Existing gripping tools hang by two hooks made for a 16 mm bar. The bar belongs to the tool face of a lifting manipulator.

- Supports: a lug 20 wide at the middle, and two ears 20 thick with 152 between them. All holes are 16.5.
- An M5 set screw in the middle lug bears on the bar and holds it.
- Hooks: one in each gap, 43 from the middle.
- Load: 454 kg at worst, split between both hooks. Tools are changed often, so the hooks rub.
- The bar must come out sideways when worn.
- Dry workshop. Number a year: 40.

The hooks fix the diameter at 16. With three supports the bar bends most at the middle lug: 3/16 × 2.23 kN × 86 mm / 402 mm³ = 89 MPa. C45 carries that easily and wears better than mild steel.

Bright bar is already round enough for the 16.5 holes, so it is only faced to 196 and given 1 mm chamfers. The ears measure 192 over their outsides. The bar shows 2 mm at each end, enough to see that it is fully through.

It has no flat or groove; the set screw clamps on the plain surface, so the bar can be turned to a fresh side when the hooks have worn it. Zinc plating keeps off rust.

CAD program (CadQuery, mm):

```python
"""Cross rod."""

import cadquery as cq

FRONT_W = 152
EAR_T = 20
ROD_D = 16

ROD_L = FRONT_W + 2 * EAR_T + 4

rod = cq.Workplane("XY").circle(ROD_D / 2).extrude(ROD_L / 2, both=True).faces("|Z").edges().chamfer(1)

result = rod
```
